Under the arms of a small quadcopter sit two of these, 22.5 mm apart, with a power board between them. They also carry the camera and receiver, out to the sides.

Datum is the craft's centre, with x and y along the sides and the arms on the diagonals.
- Twelve M3 arm screws, already fixed above, enter together: per arm one at 44.5 mm on the diagonal and two at 57 mm, 10 mm to either side. Their nuts have 7.5 mm flanges.
- Posts take M3 screws at x = ±42.5, y = ±11.5 mm.
- Boards: M3 on 30.5 and 45 mm squares.
- Accessories: two M3 screws 29 mm apart, 82 mm out on each side.

Propellers sweep 101.6 mm around x, y = ±136 mm; tall accessories must miss them. In a hard landing an arm presses down 460 N at its inner screw. Antennas are near. Keep it under 48 g. We build 1,200 a year.

Twelve fixed screws must find their holes at once, so every round hole is 3.4 mm, not the closer 3.2 mm.

The material is glass-epoxy sheet, which lets radio through, drilled and routed in one piece with its tabs. At 1.6 mm thick it weighs about 43 g; 2.4 mm would give 64 g.

The body is 103 mm square with its corners cut at 61 mm. This is just enough to support the whole flange of each outer nut: the flanges end 60.8 mm out on the diagonal. The inner nut, which takes the landing load, has laminate all round it.

Four tabs, 40 mm wide, reach 88 mm from the centre, 6 mm past the accessory screws. Their corners stay about 26 mm outside the propeller circles, so an accessory within the tab's outline may stand tall. A 5 mm radius blends each tab into the body, where a sharp corner would start a crack.

The part in CadQuery (millimetres):

```python
"""Cross plate. The lower and the bottom plate, with four accessory tabs."""

import math

import cadquery as cq

PLATE_T = 1.6
WIDE_HOLE = 3.4  # medium clearance for M3 in the cross plates, one of which goes over twelve screws at once
BOLT_IN, BOLT_OUT, BOLT_SIDE = 44.5, 57, 10  # rows from the frame's centre, and offset across the arm
POST_AT = 42.5
PLATE_W = 103
CORNER_AT, CORNER_R = 61, 2
SLOT_W = 3.2
INNER_SLOT_AT, INNER_SLOT_L = 9.7, 11.5
ARC_SLOT_R, ARC_SLOT_ANGLE = 19.7, 56
STRAP_SLOT_AT, STRAP_SLOT_L = 26.5, 17.5
OUTER_SLOT_AT, OUTER_SLOT_L = 36.7, 17.5
BOARD_SQUARES = (30.5, 45)  # the two standard M3 flight-controller patterns
POST_SIDE = 11.5  # the bottom plate's posts stand in these holes, left and right, clear of both board squares
SIDE_HOLES = [(31.5, 0), (POST_AT, -POST_SIDE), (POST_AT, 0), (POST_AT, POST_SIDE), (51.5, 0)]
TAB_REACH, TAB_W, TAB_R, TAB_BLEND = 88, 40, 6, 5
TAB_HOLE_AT, TAB_HOLE_PITCH = 82, 29


def plate_body():
    """A square with cut corners."""
    diamond = (
        cq.Workplane("XY")
        .rect(2 * CORNER_AT, 2 * CORNER_AT)
        .extrude(PLATE_T)
        .rotate((0, 0, 0), (0, 0, 1), 45)
    )
    return (
        cq.Workplane("XY")
        .rect(PLATE_W, PLATE_W)
        .extrude(PLATE_T)
        .intersect(diamond)
        .edges("|Z")
        .fillet(CORNER_R)
    )


def plate_pattern(hole):
    """The slots and holes of every plate, the same in each quarter."""

    def polar(radius, angle):
        return radius * math.cos(math.radians(angle)), radius * math.sin(math.radians(angle))

    inner, outer = ARC_SLOT_R - SLOT_W / 2, ARC_SLOT_R + SLOT_W / 2
    half = ARC_SLOT_ANGLE / 2
    end_x, end_y = polar(ARC_SLOT_R, half)
    cap_x, cap_y = polar(SLOT_W / 2, half + 90)
    tip = (end_x + cap_x, end_y + cap_y)

    straight = (
        cq.Workplane("XY")
        .moveTo(*polar(outer, -half))
        .threePointArc((outer, 0), polar(outer, half))
        .threePointArc(tip, polar(inner, half))
        .threePointArc((inner, 0), polar(inner, -half))
        .threePointArc((tip[0], -tip[1]), polar(outer, -half))
        .close()
        .pushPoints([(STRAP_SLOT_AT, 0)])
        .slot2D(STRAP_SLOT_L, SLOT_W, 90)
        .pushPoints(SIDE_HOLES)
        .circle(hole / 2)
        .extrude(PLATE_T)
    )
    diagonal = (
        cq.Workplane("XY")
        .pushPoints([(INNER_SLOT_AT, 0)])
        .slot2D(INNER_SLOT_L, SLOT_W, 90)
        .pushPoints([(OUTER_SLOT_AT, 0)])
        .slot2D(OUTER_SLOT_L, SLOT_W, 90)
        .pushPoints([(x, y) for x in (BOLT_IN, BOLT_OUT) for y in (-BOLT_SIDE, 0, BOLT_SIDE)])
        .circle(hole / 2)
        .extrude(PLATE_T)
        .rotate((0, 0, 0), (0, 0, 1), 45)
    )
    quarter = straight.union(diagonal)

    pattern = cq.Workplane("XY")
    for side in BOARD_SQUARES:
        pattern = pattern.rarray(side, side, 2, 2).circle(hole / 2)
    pattern = pattern.extrude(PLATE_T)
    for i in range(4):
        pattern = pattern.union(quarter.rotate((0, 0, 0), (0, 0, 1), 90 * i))
    return pattern


body, pattern = plate_body(), plate_pattern(WIDE_HOLE)
tabs = cq.Workplane("XY").rect(2 * TAB_REACH, TAB_W).extrude(PLATE_T).edges("|Z").fillet(TAB_R)
tab_root = math.hypot(PLATE_W / 2, TAB_W / 2)

plate = (
    body.union(tabs)
    .union(tabs.rotate((0, 0, 0), (0, 0, 1), 90))
    .edges("|Z")
    .filter(lambda e: abs(math.hypot(e.Center().x, e.Center().y) - tab_root) < 0.01)
    .fillet(TAB_BLEND)
    .cut(pattern)
    .faces(">Z")
    .workplane(origin=(0, 0, PLATE_T))
    .rarray(2 * TAB_HOLE_AT, TAB_HOLE_PITCH, 2, 2)
    .hole(WIDE_HOLE)
    .rarray(TAB_HOLE_PITCH, 2 * TAB_HOLE_AT, 2, 2)
    .hole(WIDE_HOLE)
)

result = plate
```
